Each end of a conveyor housing needs a floor that also holds the lower edge of the skin in shape; it carries no load from the goods, only knocks from hands. From the vehicle's centre and the ground, a steel channel has its upright face 307 out and a flange above the shelf, underside 590 up and reaching 360 out, with M4 nuts 350 out at the middle and 120 to each side. The 2 mm skin wraps the end with its outer faces 405 out and 250 aside, corners of 60 mm outside radius and lower edge 588 up; its lower M4 screws are 600 up, 179 aside on the end face and 336 out on the sides, where the adjoining side panels have theirs 319 out. Two per vehicle make 200 a year.

This is a closing plate high up on a vehicle, so low mass matters more than strength. I choose 2 mm 5052 aluminium, laser-cut, folded and powder-coated, at about a third of steel's mass.

The plate lies between 588 and 590 mm, flush with the skin's lower edge and hard against the channel's flange, where three screws hold it from below. Its outline follows the inside of the skin, with 58 mm corner radii, so it sets the skin's shape.

A flange can't be folded round those corners. Instead, each straight side has a flange 20 mm high, and the end has two tabs 18 mm wide. The flanges take two clinch nuts each, for skin and side panel, and the tabs one each. All six nuts sit 12 mm above the plate's underside, and their screws go in from outside, so nobody has to reach behind them.

CAD program (FreeCAD, mm):

```python
"""Bottom shelf."""

import math
import FreeCAD as App
import Part
from FreeCAD import Vector

PANEL, RAIL = 2, 3
CLEAR = {3: 3.4, 4: 4.5, 5: 5.5, 6: 6.6, 8: 9}
CLINCH = {3: (4.2, 6.3, 1.5), 4: (5.4, 7.9, 2), 5: (6.4, 8.7, 2), 6: (8.7, 11, 4)}  # self-clinching nuts: shank, body, height
CHANNEL_X = 304
CHANNEL_TABS = (-120, 0, 120)
BAND_X = 405
BAND_Y = 250
BAND_R = 60
BAND_LOW = 588
BAND_SCREW_Y, BAND_SCREW_X, SIDE_SCREW_X, BAND_SCREW_Z = 179, 336, 319, 600
SHELF_SCREW_X = 350
FLANGE_W = 20
RELIEF = 2.5 * PANEL
UP, FORE = Vector(0, 0, 1), Vector(-1, 0, 0)
BOTH = (-1, 1)
CHANNEL_FACE = CHANNEL_X + RAIL


def flange(a, b, inward, way, length, t):
    """A flange, with its bend, along the edge a to b of a panel's outer face."""
    def at(u, v):
        return a + inward * u + way * v

    outer = 2 * t * (1 - math.sqrt(0.5))
    inner = 2 * t - t * math.sqrt(0.5)
    edges = [
        Part.makeLine(at(0, length), at(0, 2 * t)),
        Part.Arc(at(0, 2 * t), at(outer, outer), at(2 * t, 0)).toShape(),
        *Part.makePolygon([at(2 * t, 0), at(RELIEF, 0), at(RELIEF, t), at(2 * t, t)]).Edges,
        Part.Arc(at(2 * t, t), at(inner, inner), at(t, 2 * t)).toShape(),
        *Part.makePolygon([at(t, 2 * t), at(t, length), at(0, length)]).Edges,
    ]
    return Part.Face(Part.Wire(edges)).extrude(b - a)


def shelf(z):
    """A plate that fills the band at height z, with tabs for the band and the sides folded up."""
    x, y, r = BAND_X - PANEL, BAND_Y - PANEL, BAND_R - PANEL
    tab = BAND_SCREW_Y - 9 - PANEL
    mid = r * (1 - math.sqrt(0.5))

    # the plate's outline, with the reliefs of the flanges
    rear = [Vector(x - r, y, z), Vector(x - r, y - RELIEF, z), Vector(CHANNEL_FACE, y - RELIEF, z),
            Vector(CHANNEL_FACE, RELIEF - y, z), Vector(x - r, RELIEF - y, z), Vector(x - r, -y, z)]
    front = [Vector(x, r - y, z), Vector(x - RELIEF, r - y, z), Vector(x - RELIEF, -tab, z), Vector(x, -tab, z),
             Vector(x, tab, z), Vector(x - RELIEF, tab, z), Vector(x - RELIEF, y - r, z), Vector(x, y - r, z)]
    edges = [
        *Part.makePolygon(rear).Edges,
        Part.Arc(rear[-1], Vector(x - mid, mid - y, z), front[0]).toShape(),
        *Part.makePolygon(front).Edges,
        Part.Arc(front[-1], Vector(x - mid, y - mid, z), rear[0]).toShape(),
    ]
    plate = Part.Face(Part.Wire(edges)).extrude(UP * PANEL)

    flanges = []
    for s in BOTH:
        flanges.append(flange(Vector(CHANNEL_FACE, s * y, z), Vector(BAND_X - BAND_R - PANEL, s * y, z),
                              Vector(0, -s, 0), UP, FLANGE_W, PANEL))
        flanges.append(flange(Vector(x, s * (BAND_SCREW_Y - 9), z), Vector(x, s * (BAND_SCREW_Y + 9), z),
                              FORE, UP, FLANGE_W, PANEL))
    plate = plate.multiFuse(flanges).removeSplitter()

    # clinched nuts in the flanges, clearance holes in the plate
    nut_r, depth = CLINCH[4][0] / 2, 2 * PANEL
    holes = []
    for s in BOTH:
        holes.append(Part.makeCylinder(nut_r, depth, Vector(x + 1, s * BAND_SCREW_Y, BAND_SCREW_Z), FORE))
        for screw_x in (BAND_SCREW_X, SIDE_SCREW_X):
            holes.append(Part.makeCylinder(nut_r, depth, Vector(screw_x, s * (y + 1), BAND_SCREW_Z), Vector(0, -s, 0)))
    for tab_y in CHANNEL_TABS:
        holes.append(Part.makeCylinder(CLEAR[4] / 2, depth, Vector(SHELF_SCREW_X, tab_y, z - 1), UP))
    return plate.cut(holes)


result = shelf(BAND_LOW)
Part.show(result)
```
